This part joins a needle lift to a rail and a belt. Datum: the rail's middle, the blocks' top face (y = 0) and the lift screw's height (z = 0, along the travel). Two blocks, 27 mm wide, sit at z = -11.5 and 23.5, each with M3 threads 3.5 mm deep on 20 x 15 mm. The belt's back runs at x = 9, y = 15.5 and is clamped at z = 43 by M3 screws 15 mm apart.

The lift's side plate stands on top from x = -46 to -37, with M4 threads at x = -40.5, z = -20 and -1, and a 3 mm dowel at z = -10.5. Its yoke bears on the end at x = -46. Buffers meet the part at x = 0, z = -29 and at x = 21, z = 50. A fixed block fills x > 17 up to z = 10. A home flag needs two M2.5 threads 7 mm apart on the left edge, at z = 20.5 and 27.5. The needle pushes up with 75 N at most, at x = -87. 800 a year.

Rail, belt and lift must keep their places to each other, so I mill one plate with its boss from 6061.

The plate is 6 mm thick. Where the arm leaves the body it is 37 mm wide, and 75 N on a 63.5 mm lever gives 4760 N mm over 222 mm³, or 21 MPa; through the M4 holes and the dowel's slot it is about 23 MPa. A lip 1.5 mm high runs down one side of the blocks and sets the plate parallel to the rail. The block screws sink 3 mm, which leaves them 3 mm of thread.

A boss rises 9.5 mm above the plate to the belt's back at y = 15.5, so the clamp doesn't bend the belt out of line. The yoke locates the lift in x against the arm's end. The dowel therefore gets a slot, 3.6 x 3.02 mm, that fixes it along the travel only.

The right edge stays at x = 15 below, 2 mm clear of the fixed block, and widens to 25 mm at the top to meet the upper buffer.

The part in build123d (millimetres):

```python
"""Carriage."""

from math import radians, tan
from typing import NamedTuple
from build123d import *

PX = (1, 0, 0)
PY = (0, 1, 0)
NY = (0, -1, 0)
THREADS = {2: (0.4, 2.4, 3.8, 1.5, 4.4), 2.5: (0.45, 2.9, 4.5, 2, 5), 3: (0.5, 3.4, 5.5, 2.5, 6.2), 4: (0.7, 4.5, 7, 3, 7.6)}
DOWEL_D = 3
DOWEL_SLOT = (3.6, DOWEL_D + 0.02)
FOAM_T, PLATE_T = 3, 3
BEAM_T = 8
FOOT_T = 6
BEAM_Y = FOAM_T + PLATE_T
SEAT_Y = BEAM_Y + BEAM_T
RAIL_X = 32
BLOCK_W = 27
BLOCK_H = 13
BLOCK_HOLES = (20, 15)
TRAVEL, OVERRUN = 160, 2
BUFFER_H = 3
BELT_PITCH = 2
BELT_BACK = 0.65
PULLEY_D = 9.7
MOTOR_AT = Vector(57, 48, 285)  # middle of its front face
BELT_X = 41
BELT_Y = MOTOR_AT.Y - PULLEY_D / 2 - BELT_BACK  # back of the run that is clamped
LIFT_X, LIFT_Z = -34, 40
CARRIAGE_AT = Vector(RAIL_X, SEAT_Y + BLOCK_H, LIFT_Z)
CARRIAGE_T, CARRIAGE_Z = 6, (FOOT_T + BUFFER_H + OVERRUN - LIFT_Z, 50)
BLOCK_Z = (-11.5, 23.5)
CARRIAGE_LEFT, CARRIAGE_WAIST, CARRIAGE_RIGHT, CARRIAGE_STEP, LIP = -23.5, 15, 25, 26, (3, 1.5)
BOSS_Y = BELT_Y - CARRIAGE_AT.Y
CLAMP_GROOVE, CLAMP_GROOVES, BOSS_L = 1.2, 7, 14  # a groove for each tooth under the clamp, and a full land at each end
BELT_CLAMP, BELT_CLAMP_SCREWS, BELT_CLAMP_Z = (22, (CLAMP_GROOVES + 1) * BELT_PITCH - CLAMP_GROOVE, 4.5), 15, 43
SWITCH_Z = 221
HOME_VANE_SCREWS = (-10.5, -3.5)
HOME_VANE_Z = SWITCH_Z - TRAVEL + OVERRUN - LIFT_Z  # its leading edge
LIFT_W = 40
LIFT_TOP = 8
SIDE_AT = Vector(LIFT_X + LIFT_W / 2, CARRIAGE_AT.Y + CARRIAGE_T, LIFT_Z)
SIDE_ROW = 5.5
SIDE_SCREWS = (-20, -1)
SIDE_DOWEL = -10.5


class Holes(NamedTuple):
    """Like holes: their mouths, the way into the metal, and their size and depth."""
    kind: str
    d: float
    at: list
    way: tuple
    depth: float
    blind: bool = False
    mouth: float = 0  # diameter of the chamfer, countersink or counterbore
    sunk: float = 0  # depth of the counterbore

    @property
    def drill(self):
        return round(self.d - THREADS[self.d][0], 2) if self.kind == "tap" else round(max(0.955 * self.d, self.d - 0.2), 1) if self.kind == "ream" else self.d

    @property
    def both_ends(self):
        return self.kind == "ream" and not self.blind

    @property
    def drilled(self):
        return self.depth + self.blind * (3 * THREADS[self.d][0] if self.kind == "tap" else 1 if self.kind == "ream" else 0)


def tapped(m, at, way, depth, blind=True):
    return Holes("tap", m, at, way, depth, blind, m + 0.4)


def drilled(d, at, way, depth, blind=False):
    return Holes("drill", d, at, way, depth, blind, d + 0.4)


def clearance(m, at, way, depth):
    return drilled(THREADS[m][1], at, way, depth)


def counterbored(m, at, way, depth, below=0.3):
    return Holes("drill", THREADS[m][1], at, way, depth, False, THREADS[m][4], m + below)


def drill(table):
    """Puts a table's holes into the piece that is being built."""
    for h in table.values():
        with Locations(*[Plane(p, z_dir=-Vector(h.way)) for p in h.at]):
            if h.sunk:
                CounterBoreHole(h.d / 2, h.mouth / 2, h.sunk, h.depth)
            elif h.mouth:
                CounterSinkHole(h.d / 2, h.mouth / 2, h.depth, 90)
            else:
                Hole(h.d / 2, h.depth)
            if h.both_ends:
                with Locations(Pos(0, 0, -h.depth) * Rot(180, 0, 0)):
                    Cone(0, h.mouth / 2, h.mouth / 2, align=BELOW, mode=Mode.SUBTRACT)
            if h.blind:
                Hole(h.drill / 2, h.drilled)
                with Locations((0, 0, -h.drilled)):
                    Cone(0, h.drill / 2, h.drill / 2 * tan(radians(20)), align=BELOW, mode=Mode.SUBTRACT)


BELOW = (Align.CENTER, Align.CENTER, Align.MAX)


def outline(*corners):
    """A face through corners (u, v) or (u, v, radius)."""
    with BuildSketch(mode=Mode.PRIVATE) as face:
        area = sum(a[0] * b[1] - a[1] * b[0] for a, b in zip(corners, corners[1:] + corners[:1]))
        Polygon(*[c[:2] for c in corners[::1 if area > 0 else -1]], align=None)
        for u, v, radius in (c for c in corners if len(c) == 3 and c[2]):
            fillet(face.vertices().sort_by_distance((u, v, 0))[0], radius)
    return face.sketch


def patch(u, v, radius=0):
    """A rectangle from u[0] to u[1] and v[0] to v[1]."""
    return outline((u[0], v[0], radius), (u[1], v[0], radius), (u[1], v[1], radius), (u[0], v[1], radius))


def about(middle, width):
    return middle - width / 2, middle + width / 2


def oblong(u, v, length, width):
    """A slot along u, over all."""
    with BuildSketch(mode=Mode.PRIVATE) as slot:
        with Locations((u, v)):
            SlotOverall(length, width)
    return slot.sketch


def facing(y):
    """The plane at y, seen from -y: u is x, v is z."""
    return Plane.XZ.offset(-y)


BLOCK_SCREWS = [(x, z) for x in about(0, BLOCK_HOLES[0]) for z in about(0, BLOCK_HOLES[1])]
CARRIAGE_ARM = SIDE_AT.X - RAIL_X  # its end is the datum for the yoke's side
CARRIAGE_HOLES = {
    "blocks": counterbored(3, [(x, CARRIAGE_T, z + middle) for middle in BLOCK_Z for x, z in BLOCK_SCREWS], NY, CARRIAGE_T, below=0),
    "belt clamp": tapped(3, [(x, BOSS_Y, BELT_CLAMP_Z) for x in about(BELT_X - RAIL_X, BELT_CLAMP_SCREWS)], NY, 7),
    "side plate": clearance(4, [(CARRIAGE_ARM + SIDE_ROW, 0, z) for z in SIDE_SCREWS], PY, CARRIAGE_T),
    "vane": tapped(2.5, [(CARRIAGE_LEFT, CARRIAGE_T / 2, HOME_VANE_Z + v + 8) for v in HOME_VANE_SCREWS], PX, 6)}

low, high = CARRIAGE_Z
with BuildPart() as carriage:
    extrude(facing(0) * outline((CARRIAGE_ARM, low, 1), (CARRIAGE_WAIST, low, 2), (CARRIAGE_WAIST, CARRIAGE_STEP, 6), (CARRIAGE_RIGHT, CARRIAGE_STEP + 10, 3),
                                (CARRIAGE_RIGHT, high, 2), (CARRIAGE_LEFT, high, 5), (CARRIAGE_LEFT, LIFT_TOP, 5.5), (CARRIAGE_ARM, LIFT_TOP)), -CARRIAGE_T)
    extrude(facing(0) * patch(about(BELT_X - RAIL_X, BELT_CLAMP[0]), about(BELT_CLAMP_Z, BOSS_L), 2), -BOSS_Y)
    extrude(facing(0) * patch((-BLOCK_W / 2 - LIP[0], -BLOCK_W / 2), CARRIAGE_Z), LIP[1])  # datum lip for the blocks
    extrude(facing(0) * oblong(CARRIAGE_ARM + SIDE_ROW, SIDE_DOWEL, *DOWEL_SLOT), -CARRIAGE_T, mode=Mode.SUBTRACT)
    drill(CARRIAGE_HOLES)

result = carriage.part
```
